We need the hand grip for the fixed handle of a two-handled hydraulic crimping tool. The handle is a straight steel tube, Ø25 outside and Ø21 inside, with 0.08 mm of paint on its outside. From its open, square-cut end, 197 mm is free. The grip goes on over that end and must not slip off. The user's palm is centred about 50 mm from the end and presses sideways with up to 400 N.

A rubber oil bladder inside the tube shrinks by 11.5 ml during a crimp, so air must get in through the tube's end, but the end must not stand open to dirt. With the handles closed, the nearest face of the opposite grip is 64.5 mm from the tube's axis. Leave at least 40 mm between the two for gloved fingers. The tool works outdoors in rain and dust, from -10 to +50 °C. We make 5,000 a year.

The grip must not slip off the painted tube, so I mould it in TPE, which stretches over the tube and is soft in the hand. The socket is Ø24. On the painted tube, Ø25.16, it stretches by 1.16/24, nearly 5%. Its last 13 mm open at 2° a side to Ø24.9, so that the tube's square end has to stretch it by only 0.25 mm to enter.

A 2.5 mm floor stops against the tube's end and covers it. A Ø3 hole in the floor lets air in as the bladder shrinks; in a sealed tube the falling air pressure would hold the oil back.

The grip is 103 mm long, which puts its middle close to the palm. Seven Ø30 beads, 13 mm each, give a gloved hand something to hold, and a Ø33 rim at each end keeps it from sliding off. The rims leave at least 64.5 − 16.5 = 48 mm for fingers. The beads are undercuts along the axis, so the mould splits lengthwise and the core pulls out through the open end.

The model, in build123d:

```python
"""Handle grip."""

from build123d import *

LEVER_W, LEVER_T, LEVER_R = 17, 2.5, 4
LEVER_DEEP = 21
TUBE_D = 25
GRIP_D, GRIP_WAIST, GRIP_RIM, RIM_H, BEAD, BEADS = 30, 27.5, 33, 6, 13, 7
GRIP_FLOOR, VENT, GRIP_OFFSET = 2.5, 3, 12
GRIP_TIGHT, GRIP_MOUTH, GRIP_EASE = 0.5, 13, 2  # a side; length and degrees of the lead-in
GRIP_L = 2 * RIM_H + BEADS * BEAD
DOWN = (Align.CENTER, Align.CENTER, Align.MAX)


def grip_outside():
    waist = GRIP_WAIST / 2
    with BuildPart() as grip:
        with BuildSketch(Plane.XZ):
            with BuildLine():
                for z, height, d in [(0, RIM_H, GRIP_RIM), *[(RIM_H + k * BEAD, BEAD, GRIP_D) for k in range(BEADS)], (GRIP_L - RIM_H, RIM_H, GRIP_RIM)]:
                    ThreePointArc((waist, z), (d / 2, z + height / 2), (waist, z + height))
                Polyline((waist, GRIP_L), (0, GRIP_L), (0, 0), (waist, 0))
            make_face()
        revolve(axis=Axis.Z)
    return grip.part


def grip_inside(on_lever, past=0):
    """A vent, and a socket that is tight all round on the tube or on the lever's channel."""
    with BuildPart() as room:
        with BuildSketch(Plane.XY.offset(GRIP_FLOOR)) as socket:
            if on_lever:
                with Locations((GRIP_OFFSET - LEVER_DEEP / 2, 0)):
                    Rectangle(LEVER_DEEP - 2 * GRIP_TIGHT, LEVER_W - 2 * GRIP_TIGHT)
                fillet(socket.vertices().group_by(Axis.X)[-1], LEVER_R + LEVER_T - GRIP_TIGHT)
                fillet(socket.vertices().group_by(Axis.X)[0], GRIP_TIGHT)
            else:
                Circle(TUBE_D / 2 - GRIP_TIGHT)
        extrude(amount=GRIP_L - GRIP_FLOOR - GRIP_MOUTH)
        extrude(room.faces().sort_by(Axis.Z)[-1], GRIP_MOUTH + past, taper=-GRIP_EASE)
        with Locations((0, 0, GRIP_FLOOR)):
            Cylinder(VENT / 2, GRIP_FLOOR + past, align=DOWN)
    return room.part


on_lever = False

with BuildPart() as grip:
    add(grip_outside())
    add(grip_inside(on_lever), mode=Mode.SUBTRACT)

result = grip.part
```
